Needed: the soft piece of a vacuum gripper that seals on the parts. Depths count from the underside of a metal collar, 15 mm across, toward the part.

- It goes on a 6 mm stem, 6.5 mm long, that ends in a barb 8.6 mm across and 1.1 mm high. An air hole runs through the stem. The stem's roots, at the collar and at the barb, are rounded to 0.3 mm.
- A stiff ring, 12.6 mm inside, 14.2 mm outside and 2 mm high, sits round the neck from 2 to 4 mm. Its inner edges are rounded to 0.5 mm.
- Seal on flat parts and on domes of 15 mm radius. Parts must not touch the metal or block the air.
- Hold 25.5 N at -60 kPa, and 31 N straight or 17.8 N sideways at -90 kPa.
- Stay on the stem at 45 N.
- At most 36 mm across and 22 mm deep at rest.
- 5 to 60 °C, ozone, light oil film.
- 20,000 a year.

Chloroprene of 50 Shore A stands ozone and a light oil film. It is compression moulded, with the tool parting at the rim's widest line, 0.8 mm above the rim, so no flash lies on the sealing face.

A cone at 36.5° outside and 38° inside reaches round the dome. On flat parts its 30.8 mm sealing edge encloses 745 mm², where 25.5 N at -60 kPa needs 425. The dome touches the cone on a 23.6 mm circle, which encloses 439 mm² and holds 26.3 N. At 41.5° inside it would touch on a 22.5 mm circle, which encloses only 397 mm² and holds 23.8 N, 1.7 N short. With the steeper cone the cup is 20.4 mm deep, of the 22 mm allowed. The wall grows from 1.0 mm at the rim to 1.7 mm in the shoulder, so the rim adapts and the root holds.

The neck's free bore is 5 mm, which the stem stretches for the air seal. It opens to 8.4 mm at the top, so the barb spreads the neck and doesn't roll it in. The barb bears under a flat roof at 6.5 mm depth, 2.5 mm below the ring's groove.

Six pads, 2.7 mm high, hang from the roof and end 1.6 mm beyond the metal. A 15 mm ball seals 1.6 mm before it meets them.

CAD program (build123d, mm):

```python
"""Cup. Heights count up from the rim; the collar's underside lies at CUP_H, 20.4 mm."""

import math
from build123d import *

LIP_D = 32
MOUTH_D = 30.8  # the sealing edge
RIM_H = 0.8  # the rim rounds under from its widest line
CONE_ANGLE = 36.5  # from the axis
BLEND_R = 5
SHOULDER_D = 18
SHOULDER_Z = 16.4
GROOVE_H = 2
GROOVE_D = 12.6
GROOVE_R = 0.5  # at the groove's roots, and on the ring's edges that lie in them
BEAD_D = 14.5
BEAD_H = 2
NECK_BORE = 5  # free size, which the stem stretches
NECK_LEAD_D = 8.4  # a funnel that takes the stem's nose, so that the barb spreads the neck and does not roll it in
NECK_LEAD_L = 3.2
HOLLOW_ANGLE = 38  # wider than the outside, so the wall thins toward the rim; steep enough to seal a dome of radius 15 on a 23.6 mm circle
HOLLOW_D = 14.6  # hollow and passages hold 5.1 cm3
HOLLOW_BLEND_R = 5
ROOF_Z = 13.9  # the barb bears under the flat roof, well below the ring and the groove's root
ROOF_R = 1.2
PADS = 6  # they keep a drawn-in part off the metal nose and the air way open
PAD_W = 1.4
PAD_H = 2.7  # a ball of radius 13 seals on the cone before it meets them
PAD_INNER_D = 9.6
STEM_R = 0.3  # at its roots, and on the neck's lower edge
CUP_H = SHOULDER_Z + GROOVE_H + BEAD_H
ROOT_Z = RIM_H + (LIP_D - SHOULDER_D) / 2 / math.tan(math.radians(CONE_ANGLE))


def corner(section, r, z):
    """The corner of a half section at this radius and height."""
    return section.vertices().sort_by_distance((r, z, 0))[0]


throat_z = (MOUTH_D - HOLLOW_D) / 2 / math.tan(math.radians(HOLLOW_ANGLE))
with BuildPart() as cup:
    with BuildSketch(Plane.XZ) as section:
        with BuildLine():
            TangentArc((LIP_D / 2, RIM_H), (MOUTH_D / 2, 0), tangent=(0, -1))
            Polyline(
                (LIP_D / 2, RIM_H),
                (SHOULDER_D / 2, ROOT_Z),
                (SHOULDER_D / 2, SHOULDER_Z),
                (GROOVE_D / 2, SHOULDER_Z),
                (GROOVE_D / 2, SHOULDER_Z + GROOVE_H),
                (BEAD_D / 2, SHOULDER_Z + GROOVE_H),
                (BEAD_D / 2, CUP_H),
                (NECK_LEAD_D / 2, CUP_H),
                (NECK_BORE / 2, CUP_H - NECK_LEAD_L),
                (NECK_BORE / 2, ROOF_Z),
                (HOLLOW_D / 2, ROOF_Z),
                (HOLLOW_D / 2, throat_z),
                (MOUTH_D / 2, 0),
            )
        make_face()
        fillet(corner(section, SHOULDER_D / 2, ROOT_Z), BLEND_R)
        fillet(corner(section, HOLLOW_D / 2, throat_z), HOLLOW_BLEND_R)
        fillet(corner(section, HOLLOW_D / 2, ROOF_Z), ROOF_R)
        fillet(corner(section, NECK_BORE / 2, ROOF_Z), STEM_R)
        fillet([corner(section, GROOVE_D / 2, z) for z in (SHOULDER_Z, SHOULDER_Z + GROOVE_H)], GROOVE_R)
    revolve(axis=Axis.Z)
    with BuildSketch(Plane.XY.offset(ROOF_Z - PAD_H)):  # pads, from beside the barb out into the wall
        with PolarLocations(PAD_INNER_D / 2, PADS):
            Rectangle((SHOULDER_D + HOLLOW_D) / 4 - PAD_INNER_D / 2, PAD_W, align=(Align.MIN, Align.CENTER))
    extrude(amount=PAD_H)

result = cup.part
```
